When a centrifuge lid is closed, its knob turns four times while the lid must stand still, or the lid's rim seal is dragged round. This piece lies between the two and takes the knob's thrust, up to 240 N. It goes round the knob's 38 mm neck. The knob's face above is 65 mm across; the lid's face below is flat from 39.2 to 82 mm. Measured from the knob's face, a retaining ring on the neck starts 6 mm down, and the lid takes up 4 mm of that; about 0.5 mm of play should remain. The whole closing torque may not pass 2 N m, of which seals and thread already take 1.3. The piece meets water, ethanol and 121 °C steam, and 1,000 are needed a year.

Friction settles the material. At a mean radius of about 23 mm, bare anodised faces with a friction of 0.3 would add 240 x 0.3 x 23 = 1.7 N m and break the limit. PTFE at about 0.05 adds 0.3 N m, and it stands the steam and the ethanol.

The thickness follows from the stack: 6 less 4 less 0.5 leaves 1.5 mm, a plain sheet size. A flat ring is then laser-cut from the sheet with no tooling. The 38.5 mm bore turns freely on the neck. I stop the outside at 52 mm, since a wider ring would only move the friction outwards. The 917 mm² that bear on the lid see 0.26 MPa, low enough for soft PTFE.

The part in FreeCAD (millimetres):

```python
"""Thrust washer."""

import FreeCAD as App
import Part
from FreeCAD import Vector

WASHER_D, WASHER_BORE, WASHER_T = 52, 38.5, 1.5  # takes the knob's thrust
d = WASHER_D
bore = WASHER_BORE
thickness = WASHER_T

washer = Part.makeCylinder(d / 2, thickness)
washer = washer.cut(Part.makeCylinder(bore / 2, thickness))

result = washer
Part.show(result)
```
